Staff fill a white disinfectant tank from above and need to see how full it is. The front wall, 3 mm of ABS, has an upright opening with round ends, 21 mm wide and 120 mm high. Your part closes it.

Datum: the middle of the opening, on the wall's outer face. From outside the part should lie flush, with no ledge to catch dirt. It is put in from inside the tank, before the tank's bottom goes on. That bottom has a rim along the inner wall, whose top is 82 mm below the datum. The liquid is water-based, without alcohol, and stands up to 110 mm above the opening's lower end. It must never leak, and the opening takes knocks from jugs. 1,000 a year.

Pressure at the lower end is only 110 mm of liquid, about 1.1 kPa, so the joint matters more than strength. The pane goes in from inside and has a flange behind the wall, so the liquid pushes the joint shut. A knock from outside is held by the bond alone.

Smoked acrylic shows the liquid's edge and suits a liquid without alcohol, which could craze it. It is injection moulded, because the flange and the raised pane are then one piece.

The raised part is 20.7 × 119.7 mm at its root, fills the 3 mm wall and ends flush. The flange is 31 × 130 mm and 2 mm thick. That gives a glue face about 5 mm wide all round, and it ends 17 mm above the rim of the tank's bottom. A recess in the back leaves the pane 2.4 mm thick, close to the flange's 2 mm, so the moulding cools evenly and does not sink where one looks through. The sides of the raised part and of the recess have draft.

CAD program (build123d, mm):

```python
"""Level window."""

from functools import cache
from build123d import *

WALL = 3
DRAFT = 1
GAUGE = (21, 120)
CUT = Mode.SUBTRACT


def level(z):
    return Plane.XY.offset(z)


@cache
def make_level_window():
    """Smoked pane, flush with the tank's front at z = 0, with a flange behind the wall."""
    with BuildPart() as pane:
        with BuildSketch(level(-WALL)):
            SlotOverall(GAUGE[1] - 0.3, GAUGE[0] - 0.3, rotation=90)
        extrude(amount=WALL, taper=DRAFT)
        with BuildSketch(level(-WALL)):
            SlotOverall(GAUGE[1] + 10, GAUGE[0] + 10, rotation=90)
        extrude(amount=-2)
        with BuildSketch(level(-WALL - 2)):
            SlotOverall(GAUGE[1] - 5, GAUGE[0] - 5, rotation=90)
        extrude(amount=2.6, taper=3, mode=CUT)
    return pane.part


result = make_level_window()
```
